Each half of a street-washing vehicle stands on two lower frame rails, so 120 are needed a year. A rail starts at a bulkhead, the datum, and runs forward as a welded frame member. On the front half its open end also receives a 38.1 mm square stub of the tool hitch. The stub's inner end lies at 676; a 20 mm cross pin holds it at 706, and an M12 screw, in a nut welded to the frame outside the rail, presses on it sideways at 754.

The stub brings up to 1.7 kN along the rail and 350 N down. The axle pushes up with about 4 kN at 306, where a side plate ties this rail to another above it. From below, an equipment tray hangs on M10 screws at 441, 546 and 651, with 540 N on each rail. The bumper's inside limits the length to 820. Road spray reaches everything.

One piece of square tube can be both frame member and receiver, so the hitch needs no sockets of its own. I take 44.45 mm S355 tube with a 2.3 wall, sawn to 783.5.

The wall is set by the bore. It leaves 39.85 mm, so the 38.1 stub has 1.75 of play. A 3 mm wall would leave 0.35, too little for several stubs entering a welded frame together. The M12 screw takes up the play through a 13.5 hole.

Strength is no problem at the pin: 1,700 N / (2 × 20 × 2.3 mm²) = 18 MPa. Its 20.5 hole is drilled through rail and stub together after welding, because weld shrinkage would move holes made earlier.

The tray's three 13 mm holes go through the lower wall only and take M10 rivet nuts, since 2.3 mm is too thin to tap. The rest is drilled in a jig before welding.

CAD program (build123d, mm):

```python
"""Lower rail, along x about its middle, with the bulkhead end at +x.

Values named Y are places along the vehicle, forward negative; the rail meets the bulkhead at RAIL_START.
"""

import math
from build123d import *

DOWN = (0, 0, -1)
BACK = (0, 1, 0)
WALL = 4
WAIST_Y = -235
T10 = 9.53
RIVET_NUTS = {6: (9, 14, 1), 10: (13, 21, 1.5)}  # outside, length, pitch


def sawn(size, wall, length, mitres=(0, 0), holes=()):
    """Square tube along x about the origin. Mitres lean in y. A hole is (x, the side it is drilled from, diameter, through both walls)."""
    with BuildPart() as tube:
        with BuildSketch(Plane.YZ):
            RectangleRounded(size, size, 2 * wall)
            RectangleRounded(size - 2 * wall, size - 2 * wall, wall, mode=Mode.SUBTRACT)
        extrude(amount=length / 2 + size, both=True)
        for way, mitre in zip((-1, 1), mitres):
            split(bisect_by=Plane((way * length / 2, 0, 0), z_dir=(way, -way * math.tan(math.radians(mitre)), 0)), keep=Keep.BOTTOM)
        for x, side, d, through in holes:
            with Locations(Plane((x, 0, 0), z_dir=side)):
                Cylinder(d / 2, 2 * size, align=(Align.CENTER, Align.CENTER, Align.CENTER if through else Align.MIN), mode=Mode.SUBTRACT)
    return tube.part


RAIL = 44.45
RAIL_WALL, RECEIVER_HOLE, PINCH_Y, PINCH_HOLE = 2.3, 20.5, -1003, 13.5
BULKHEAD_FACE = WAIST_Y - WALL
RAIL_START, RAIL_END = BULKHEAD_FACE - T10, -1032
RAIL_MID = (RAIL_START + RAIL_END) / 2
STUB_PIN_Y = -955
BELLY_YS = (-900, -795, -690)
side = DOWN
ys = BELLY_YS

holes = [(STUB_PIN_Y - RAIL_MID, BACK, RECEIVER_HOLE, True), (PINCH_Y - RAIL_MID, BACK, PINCH_HOLE, True),
         *((y - RAIL_MID, side, RIVET_NUTS[10][0], False) for y in ys)]

result = sawn(RAIL, RAIL_WALL, RAIL_START - RAIL_END, holes=holes)
```
